The fine focus of a microscope runs in a dovetail, and a loose strip along its right flank must take out the play.

Datum: front face of the limb y = 0, middle of the way x = 0, lower end of the way z = 0.
- The brass slide's flank starts at x = 6 and leans outwards by 30 degrees, to y = 5. The limb's own flank runs parallel, 1.95 mm further out in x.
- The slide's dovetail covers z = 8 to 87.5 and moves 0.9 mm up and down. The strip must not travel with it.
- Three M2 set screws come in from the right at y = 2.1, z = 14.5, 49.5 and 84.5.
- A lid closes the way at z = 89.
- The slide bears on its ends with about 12 N. The way is greased.
- 300 a year.

A strip that rubs on brass should be another metal, so I take phosphor bronze, sawn to length from a section with the flank's slope.

The strip measures 1.8 mm in x. In a gap of 1.95 that leaves 0.15 mm for the screws to take up. Across the flank it keeps 0.1 mm from both edges of the way, so it never jams in a corner.

It is 78 mm long, from z = 10.5 to 88.5, and supports nearly the whole slide while staying 0.5 mm under the lid.

Its outer face slopes, and a screw pressing on a slope would push the strip sideways. Each screw therefore gets a milled seat with a flat floor, 2.1 mm across. The tips stand in these seats, so the strip hangs on its screws and stays put when the slide moves. Under each seat 1.3 mm of bronze remains in the middle and 0.7 mm at the thinnest edge.

CAD program (build123d, mm):

```python
"""Fine gib. Here the front face of the limb is y = 47, and the lower end of the way is z = 36.5."""

from math import radians, tan
from build123d import *

FLANK = tan(radians(30))  # 60 degree dovetails
FILM = 0.002  # grease in the focusing slides, once their gibs are set
LIMB_Y = 47
VEE_W = 12
VEE_T = 5
GIB_SEAT = 2.1
FINE_GIB_T, FINE_GIB_Z, FINE_GIB_SCREWS = 1.8, (47, 125), [(8.5, 49.1, z) for z in (51, 86, 121)]
X, Y, Z = Vector(1, 0, 0), Vector(0, 1, 0), Vector(0, 0, 1)
CUT = Mode.SUBTRACT


def frame(at, along, x_dir=None):
    return Plane(origin=at, x_dir=x_dir, z_dir=along).location


def outline(*corners):
    """A polygon; a third number rounds that corner."""
    with BuildSketch() as sketch:
        Polygon(*[c[:2] for c in corners], align=None)
        for u, v, radius in (c for c in corners if len(c) == 3):
            fillet(sketch.vertices().sort_by_distance((u, v, 0))[0], radius)
    return sketch.sketch


def run(section, axis, start, end, mode=Mode.ADD):
    """Extrudes a section in (y, z), (x, z) or (x, y) along X, Y or Z."""
    plane = Plane.YZ if axis is X else Plane.XZ if axis is Y else Plane.XY
    extrude(Pos(axis * start) * (plane * section), end - start, dir=axis, mode=mode)


def rod(d, at, along, length, mode=Mode.ADD):
    with Locations(frame(at, along)):
        Cylinder(d / 2, length, align=(Align.CENTER, Align.CENTER, Align.MIN), mode=mode)


def hole(d, at, along, depth):
    rod(d, at, along, depth, CUT)


width = VEE_W
root = LIMB_Y
depth = VEE_T
thickness = FINE_GIB_T
ends = FINE_GIB_Z
screws = FINE_GIB_SCREWS

face = [(width / 2 + FILM + y * FLANK, root + y) for y in (0.1, depth - 0.1)]
with BuildPart() as gib:
    run(outline(*face[::-1], *[(x + thickness, y) for x, y in face]), Z, *ends)
    for at in screws:
        hole(GIB_SEAT, at, X, 3)

result = gib.part
```
